To give a demonstration robot a friendly, rounded chest, a light shell covers the middle of a flat perforated plate, 248 mm wide and 153 mm high. The plate is 1.2 mm thick and has four holes for M3 screws, 120 mm apart across and 105 mm apart in height, put in from behind. They are centred across the plate, the lower two 23 mm above its bottom edge. The robot's forearms pass in front, so the shell may stand out at most 80 mm. It should be curved in every direction, overlap the plate above and below, and survive a knock from a visitor. The screws come out whenever the shell is repainted. One is needed a year.

A shape curved in every direction would need a mould in most processes, and one piece can't pay for that. I print it from PA12 powder, which is tough enough for knocks, and paint it off-white.

The shell is half of a smooth egg, open at the back: about 234 mm wide, 219 mm high and 72 mm deep, fullest above the middle like a chest. It overlaps the plate by some 30 mm at the top and 36 mm at the bottom. The wall is 2.5 mm throughout.

Four posts, 10 mm across, run from the plate to the inside of the wall and grow into it. They stand on the plate, so tightening the screws doesn't pull the wall in. Threads cut in nylon would wear with repeated removal. Each post therefore has a 4 mm hole, 8 mm deep, for an M3 insert pressed in hot. No fastening shows from the front.

CAD program (CadQuery, mm):

```python
"""Chest shell. Z is up, and the shell bulges out midway between +X and +Y.

The origin lies on the plate's front face, midway across and 39 mm below the plate's bottom edge.
SHELL_Z is the origin's height above the floor that the robot stands on; the heights in SHELL_SCREWS count from that floor too.
"""

import math
import cadquery as cq

INSERT_HOLE = 4
EGG_SECTION = 2.2
SHELL_Z, SHELL_WALL, SHELL_SCREWS = 883, 2.5, [(y, z) for y in (-60, 60) for z in (945, 1050)]
SHELL = dict(nose=3, tail=222, width=114, over=68, taper=(0.16, 0.25), fullness=2.5)


def polar(r, angle):
    return r * math.cos(math.radians(angle)), r * math.sin(math.radians(angle))


def oval(angle, power):
    """A point of the unit superellipse."""
    c, s = polar(1, angle)
    r = (abs(c) ** power + abs(s) ** power) ** (-1 / power)
    return r * c, r * s


def egg(nose, tail, width, over, taper, fullness, inset=0.0):
    """A smooth half body along x, or the room inside it, which is open below."""
    sections = []
    for k in range(27):
        u, size = oval(176.5 - k * 173 / 26, fullness)
        x = (nose + tail) / 2 + u * ((tail - nose) / 2 - inset)
        half = size * (width * (1 + taper[0] * u) - inset)
        drop = 0.2 * inset * size
        high = size * (over * (1 + taper[1] * u) - inset) + drop
        arch = cq.Edge.makeSpline(
            [cq.Vector(x, half * c, high * s - drop) for c, s in (oval(15 * j, EGG_SECTION) for j in range(13))],
            tangents=[cq.Vector(0, 0, high * math.radians(15) * j) for j in (1, -1)],
            parameters=list(range(13)),
            scale=False,
        )
        base = cq.Edge.makeLine(cq.Vector(x, -half, -drop), cq.Vector(x, half, -drop))
        sections.append(cq.Wire.assembleEdges([arch, base]))
    return cq.Workplane(obj=cq.Solid.makeLoft(sections))


# the shell stands across the diagonal of the powder bed
SHELL_BASE = cq.Location(cq.Plane(origin=(0, 0, 0), xDir=(0, 0, 1), normal=(*polar(1, 45), 0)))
SHELL_POSTS = [(z - SHELL_Z, y) for y, z in SHELL_SCREWS]

posts = (
    cq.Workplane("XY")
    .pushPoints(SHELL_POSTS)
    .circle(10 / 2)
    .extrude(80)
    .intersect(egg(**SHELL, inset=SHELL_WALL / 2))
)
holes = cq.Workplane("XY").pushPoints(SHELL_POSTS).circle(INSERT_HOLE / 2).extrude(8)
shell = egg(**SHELL).cut(egg(**SHELL, inset=SHELL_WALL)).union(posts).cut(holes)

result = cq.Workplane(obj=shell.val().moved(SHELL_BASE))
```
